Everything inside a curtain robot hangs on this frame, so that the works can be tried before the case is closed. Measure from the case's joint, its base and its middle. The battery pack, 37 × 19 × 68 mm and 95 g, stands upright with its centre 3.9 mm behind the joint and its foot at height 12.2. The case's rear half presses it forward through foam pads. A circuit board's back lies 15.6 mm in front, held at (±12, 30) and (±12, 71). The drive's bracket is fixed at (±10.6, 83.6), 14.1 mm behind, and shares up to 0.4 N·m with the case. The motor's two leads, 1.1 mm thick, run down the pack's side at −17.6 to a plug behind the board, which ends at (−15.2, 63.5) and must be in reach of fingers. The case halves clamp the frame at (±16.1, 88.5) and (±9, 6.8), between the joint and 7 mm in front. Keep clear of a 27 mm wheel at height 96.5 and of side walls at ±19.6. Yearly need: 100,000.

One ABS moulding joins board, battery and drive. Its base is a 1.3 mm plate between board and battery, cut out round the wheel with 0.7 mm of room.

Behind the plate, three saddles 1.2 mm thick fit the pack's round sides with 0.2 mm of play, and two end walls hold it in height. The back stays open, so the pack goes in last and comes out first. In front, four bosses 8.6 mm long carry the board.

The bracket's two posts are 19.8 mm long. They are cored from the front and take a screw from the back, as solid posts would sink and cool slowly.

At the clamping points, ears fill the 7 mm between the halves, so the case screws hold the frame as well. Each ear has a collar round the front half's boss. The upper two set the height; the lower two are slotted by 0.4 mm, so the moulding's scatter can't strain it.

The model, in build123d:

```python
"""Battery box."""

from math import radians, tan
from build123d import *

MID = 53.5  # height of the body's middle
DRAFT = 0.6
CASE_SCREWS = [(y * side, z) for y, z in ((16.1, 88.5), (9, 6.8)) for side in (1, -1)]
BOSS_D, PILOT_D, SCREW_HOLE_D = 4.2, 1.6, 2.3  # for 2 mm thread-forming screws
WHEEL_Z = 96.5
WINDOW_D = 28
POST_END = 14.1
SUPPORT_SCREWS = [(10.6 * side, 83.6) for side in (1, -1)]
CLIP_Y = -14.8
PACK_X, PACK_Z = 3.9, 12.2
PACK_THICK, PACK_WIDE, PACK_LONG = 19, 37, 68  # two 18650 cells
BOX_FRONT, BOX_BACK, BOX_HALF, BOX_WALL = -7, -5.7, 19.2, 1.2
BOX_SLOT = 0.4  # the lower ears' extra room along z
SADDLE_ZS, POST_CORE = (22, 46, 70), (2.2, 12.3)
BOARD_FRONT = -16.8
BOARD_THICK = 1.2
BOARD_BACK = BOARD_FRONT + BOARD_THICK
BOARD_SCREWS = [(y * side, z) for y, z in ((12, 71), (12, 30)) for side in (1, -1)]
MOTOR_PINS = (-6.95, 63.5)
SUNK = (Align.CENTER, Align.CENTER, Align.MAX)


def across(x):
    """The plane at x, facing the back; a sketch on it has y and z."""
    return Plane.YZ.offset(x)


def level(z):
    return Plane.XY.offset(z)


def span(us, vs, radius=0, mode=Mode.ADD):
    """A rectangle between two pairs of coordinates, in the open sketch."""
    with Locations((sum(us) / 2, sum(vs) / 2)):
        size = abs(us[1] - us[0]), abs(vs[1] - vs[0])
        RectangleRounded(*size, radius, mode=mode) if radius else Rectangle(*size, mode=mode)


def about(middle, size):
    return middle - size / 2, middle + size / 2


def cored_hole(mouth_d, depth):
    """A hole with draft, at the open part's locations."""
    Cone(mouth_d / 2 - depth * tan(radians(DRAFT)), mouth_d / 2, depth, align=SUNK, mode=Mode.SUBTRACT)


def pilot_hole(depth):
    """For a thread-forming screw, with a lead-in."""
    cored_hole(PILOT_D + 0.1, depth)
    Cone(PILOT_D / 2, 1.1, 0.5, align=SUNK, mode=Mode.SUBTRACT)


def ear_outlines(d):
    """Round about the upper case screws and oblong about the lower ones, in the open sketch."""
    with Locations(*CASE_SCREWS[:2]):
        Circle(d / 2)
    with Locations(*CASE_SCREWS[2:]):
        SlotCenterToCenter(BOX_SLOT, d, rotation=90)


floor, roof = PACK_Z - 0.1 - BOX_WALL, PACK_Z + PACK_LONG + 0.6
with BuildPart() as box:
    # plate, cut away round the wheel and for fingers at the motor's plug
    with BuildSketch(across(BOX_FRONT)):
        span(about(0, 2 * BOX_HALF), (floor - 0.2, CASE_SCREWS[0][1] - 1), 1)
        for y, z in CASE_SCREWS[2:]:
            span(about(y, 4.6), (z, MID))
        with Locations((0, WHEEL_Z)):
            Circle(WINDOW_D / 2 + 0.2, mode=Mode.SUBTRACT)
        span((-BOX_HALF - 2, -12.5), (MOTOR_PINS[1] - 5, MOTOR_PINS[1] + 4), 1.5, mode=Mode.SUBTRACT)
    extrude(amount=BOX_BACK - BOX_FRONT)
    # end walls and saddles; the top saddle lets the motor's leads by
    with BuildSketch(across(BOX_BACK)):
        span((-16, 16), (floor - 0.15, floor + BOX_WALL + 0.1))
        span([y for y, _ in SUPPORT_SCREWS], (roof - 0.15, roof + BOX_WALL + 0.1))
    extrude(amount=15, taper=DRAFT)
    for z in SADDLE_ZS:
        with BuildPart() as saddle:
            with BuildSketch(across(BOX_BACK)):
                span((CLIP_Y - 1.5 if z > MOTOR_PINS[1] else 0.1 - BOX_HALF, BOX_HALF - 0.1), about(z, BOX_WALL))
            extrude(amount=5.5, taper=DRAFT)
            with BuildSketch(level(z)):
                with Locations((PACK_X, 0)):
                    SlotOverall(PACK_WIDE + 0.4, PACK_THICK + 0.4, rotation=90)
            extrude(amount=2, both=True, mode=Mode.SUBTRACT)
    # posts for the wheel support, cored from the front
    with BuildSketch(across(BOX_BACK)):
        with Locations(*SUPPORT_SCREWS):
            Circle(BOSS_D / 2 + 0.2)
    extrude(amount=POST_END - BOX_BACK, taper=DRAFT)
    with Locations(*[across(POST_END) * Pos(y, z) for y, z in SUPPORT_SCREWS]):
        pilot_hole(7.6)
    with Locations(*[across(BOX_FRONT) * Pos(y, z) * Rot(180, 0, 0) for y, z in SUPPORT_SCREWS]):
        cored_hole(*POST_CORE)
    # ears, which the case screws clamp between the shells; the upper two set the box's height, and the lower two are slotted
    with BuildSketch(across(BOX_BACK)):
        ear_outlines(6.3)
    extrude(amount=BOX_FRONT - 1.4 - BOX_BACK)
    with BuildSketch(across(BOX_BACK)):
        with Locations(*CASE_SCREWS):
            Circle(2.4)
    extrude(amount=-BOX_BACK, taper=1)
    with BuildSketch(across(BOX_FRONT)):
        ear_outlines(BOSS_D + 0.2)
    extrude(amount=-1.4, mode=Mode.SUBTRACT)
    for y, z in CASE_SCREWS:
        with Locations(across(0) * Pos(y, z)):
            cored_hole(SCREW_HOLE_D + 0.15 + (0 if z > MID else BOX_SLOT / 2), -BOX_FRONT)
    # bosses for the board
    with BuildSketch(across(BOX_FRONT)):
        with Locations(*BOARD_SCREWS):
            Circle(BOSS_D / 2 + 0.15)
    extrude(amount=BOARD_BACK - BOX_FRONT, taper=1)
    with Locations(*[across(BOARD_BACK) * Pos(y, z) * Rot(180, 0, 0) for y, z in BOARD_SCREWS]):
        pilot_hole(BOX_FRONT - BOARD_BACK)

result = box.part
```
